A gearmotor stands upright on a pond raft inside a painted aluminium cylinder, 270 mm outside with a 1.5 mm wall, and this part closes the cylinder's top for good. Taking the cylinder's upper edge as zero, the motor, 80 mm square, reaches up to 40 mm, and a cable elbow reaches 22 mm at 95 mm from the axis. A solar panel's edge can swing to within 18 mm of the cylinder's side at about 16 mm height, and another passes overhead at 120 mm. The cover only has to shed rain and stand up to sun; nothing rests on it. Fifty are needed a year.

With a panel passing so close, I don't let the cap overlap the cylinder like a lid, which would cost about 2 of the 18 mm. It continues the same 270 mm outside in the same 1.5 mm gauge and is butt welded to the edge.

Fifty round caps a year suit spinning over a mandrel, with no press tool, and 5052 sheet both spins and welds well. The inside is 58 mm deep, which leaves 18 mm over the motor and more over the elbow. From outside it stands 59.5 mm high, half of what the upper panel allows.

The corner has an inner radius of 42 mm, which the metal flows round easily and which leads rain off to the side. Below it a straight skirt of 16 mm gives a true round edge to trim and weld. There are no holes, so nothing needs sealing. Powder coating follows the welding.

CAD program (OpenSCAD, mm):

```openscad
// Cover cap. Spun upside down: z runs from the inside of the crown toward the rim, which is butt welded to the shell.

$fn = 360;

COVER_D = 270;
COVER_T = 1.5;
CAP_SKIRT = 16;
CAP_R = 42;
CAP_BORE = COVER_D - 2 * COVER_T;

ARC_STEPS = 45;

// Points of the knuckle arc, from angle a0 to a1
function knuckle(r, a0, a1) = [
    for (i = [0 : ARC_STEPS])
        let (a = a0 + (a1 - a0) * i / ARC_STEPS)
            [CAP_BORE / 2 - CAP_R + r * cos(a), CAP_R + r * sin(a)]
];

module cap_profile() {
    polygon(concat(
        [[0, 0]],
        knuckle(CAP_R, -90, 0),
        [
            [CAP_BORE / 2, CAP_R + CAP_SKIRT],
            [COVER_D / 2, CAP_R + CAP_SKIRT]
        ],
        knuckle(CAP_R + COVER_T, 0, -90),
        [[0, -COVER_T]]
    ));
}

module cap() {
    rotate_extrude()
        cap_profile();
}

cap();
```
